The stator core of an eight-pole servo motor is a 50 mm stack of identical sheets; this is the sheet.
1. Twelve coils, one round each tooth, 50 turns of 1.18 mm wire, laid by a needle 2.6 mm thick that passes along the slots.
2. The rotor is 94.6 mm over its banding and needs a running gap of 0.7 mm.
3. The stack is shrunk into an aluminium frame bored to 158 mm, with 0.1 mm of interference on the diameter. Epoxy in two grooves of the bore bonds it too, and holds the torque alone once the frame has lost its grip, which it does at 85 C over iron at 95 C.
4. End insulators locate by three 3.5 mm pegs at a radius of 73.5 mm, 120 degrees apart and in line with teeth. The pegs need some play.
5. Field frequency is 100 Hz at rated speed and 200 Hz at most. Peak torque is 28.7 N m.
6. 400,000 sheets a year.

At 400,000 a year the sheet is stamped in a progressive die. I choose 0.5 mm M400-50A, thin enough for 100 to 200 Hz, on strip with a bonding varnish, so that a hundred sheets bake into one solid stack without welds or rivets.

The outside is 158.1 mm for the shrink fit and the bore 96 mm for the gap. The teeth are 14 mm wide and parallel, which suits a coil wound in place. Neighbouring teeth peak a third of a period apart, so the yoke between them carries up to 0.58 of a tooth's peak flux, and would need 8.1 mm to run no denser than the teeth. It has 7.6 at its thinnest, behind the middle of a slot, and runs 6 % denser. With hot magnets the motor gives 1.56 N m/A from 200 turns a phase, which takes 0.92 mWb a tooth: 1.35 T in the teeth and 1.43 T in the yoke, still short of saturation in M400-50A. At the peak current of 20 A the coils add some 0.7 mWb a tooth, a quarter of a period off: that makes about 1.7 T in the teeth and 1.8 T in the yoke, and the iron saturates. Without that, 20 A would give 31.2 N m, so 8 % may be lost before the peak torque of 28.7 N m is missed; whether that is enough must be measured on the first motor. Each slot opens to the bore through a 3.2 mm mouth, 0.3 mm clear of the needle on each side, and the tooth tips spread to hold the coils in.

Three 4 mm holes take the stacking pins and later the insulators' pegs. They lie behind teeth, where the iron is deepest.

CAD program (CadQuery, mm):

```python
"""Stator lamination."""

import math
import cadquery as cq

STATOR_D = 158
SLOTS = 12
SHEET_T = 0.5
STATOR_BORE, TOOTH_W, SLOT_X, SLOT_MOUTH, SLOT_CORNER = 96, 14, (50.5, 69), 3.2, 0.8
SHRINK_FIT = 0.1
STACK_D = STATOR_D + SHRINK_FIT
STACKING_R = 73.5
STACKING_D = 4


def turned(corners, angle):
    """Corners (x, y), turned about the origin."""
    c, s = math.cos(math.radians(angle)), math.sin(math.radians(angle))
    return [(x * c - y * s, x * s + y * c) for x, y in corners]


def slot_corners():
    """A slot that lies along x, from the lip of one tooth round to the lip of the next."""
    half = 180 / SLOTS
    lip_x, floor_x = SLOT_X
    flank_y = TOOTH_W / 2
    lip_y = (lip_x * math.sin(math.radians(half)) - SLOT_MOUTH / 2) / math.cos(math.radians(half))
    side = turned([(lip_x, lip_y), (lip_x, flank_y), (floor_x, flank_y)], -half)
    return side + [(floor_x / math.cos(math.radians(half)), 0)] + [(x, -y) for x, y in reversed(side)]


def slot_punch():
    """The slot with its mouth, which runs out into the bore."""
    mouth = STATOR_BORE / 2 - 2
    return (
        cq.Workplane("XY")
        .polyline([(mouth, -SLOT_MOUTH / 2), *slot_corners(), (mouth, SLOT_MOUTH / 2)])
        .close()
        .extrude(SHEET_T)
        .edges("|Z")
        # the mouth and the lips stay sharp
        .filter(lambda e: abs(e.Center().y) > SLOT_MOUTH or e.Center().x > SLOT_X[1])
        .fillet(SLOT_CORNER)
    )


slots = (
    cq.Workplane("XY")
    .polarArray(0, 180 / SLOTS, 360, SLOTS)
    .eachpoint(slot_punch().val())
)

sheet = (
    cq.Workplane("XY")
    .circle(STACK_D / 2)
    .circle(STATOR_BORE / 2)
    .polarArray(STACKING_R, 90, 360, 3)
    .circle(STACKING_D / 2)
    .extrude(SHEET_T)
    .cut(slots)
)

result = sheet
```
